A satellite's instruments give off 24 W, which must leave through a window in a side wall. Design the plate that radiates it; one is needed a year.

Datum: the window's centre, seen from outside; x across, y up.

- Window: 215 × 300 mm. The plate stands 3 mm behind the wall on insulating bushes.
- Four M4 screws come through the wall at x = ±118, y = ±160, and nothing can hold a nut behind.
- Two heat pipes, 10 mm wide, are bonded to the back: one upright at x = -62, one level at y = 119.
- A test socket with an M16 body passes through at x = 75, y = -15.
- With the wall in shade, the pipes stay at 30 °C or less.

Only the area behind the window sees space: 0.215 × 0.300 = 0.0645 m². Painted to an emissivity of 0.9, it sheds 26 W at 25 °C, so 24 W is possible if the plate is nearly even in temperature.

That sets the thickness. The far edge lies 0.17 m from the upright pipe, and in 4 mm of 6061-T6 the drop is 403 × 0.17² / (2 × 167 × 0.004) = 9 K. In 2 mm it would be 17 K, and the pipes would stand at their limit of 30 °C.

The same 4 mm takes M4 threads directly, so no nuts are needed. The sheet measures 255 × 340 mm: 20 mm of overlap on every side puts the screws outside the window, about 10 mm from the edge. A 16.2 mm hole takes the socket.

It stays flat: laser cut, then tapped in a jig.

The part in build123d (millimetres):

```python
"""Payload radiator."""

from build123d import *

def corners(x, y, middle=(0, 0)):
    return [(middle[0] + i * x, middle[1] + j * y) for i in (-1, 1) for j in (-1, 1)]


WINDOW, WINDOW_AT = (215, 300), (162, 470)
WINDOW_SCREWS, WINDOW_SOCKET, WINDOW_T = corners(118, 160, WINDOW_AT), (75, -15), 4


def holes(spots, d, depth, plane=Plane.XY):
    """Holes that go in from plane, against its normal."""
    if spots:
        add([plane * Pos(*spot, -depth) * Solid.make_cylinder(d / 2, depth) for spot in spots], mode=Mode.SUBTRACT)


def plate(length, width, thick, spots=(), d=0, corner=0):
    with BuildPart() as piece:
        with BuildSketch():
            RectangleRounded(length, width, corner) if corner else Rectangle(length, width)
        extrude(amount=thick)
        holes(spots, d, thick, Plane.XY.offset(thick))
    return piece.part


with BuildPart() as sheet:
    add(plate(WINDOW[0] + 40, WINDOW[1] + 40, WINDOW_T, [(x - WINDOW_AT[0], z - WINDOW_AT[1]) for x, z in WINDOW_SCREWS], 4, 4))
    holes([WINDOW_SOCKET], 16.2, WINDOW_T, Plane.XY.offset(WINDOW_T))

result = sheet.part
```
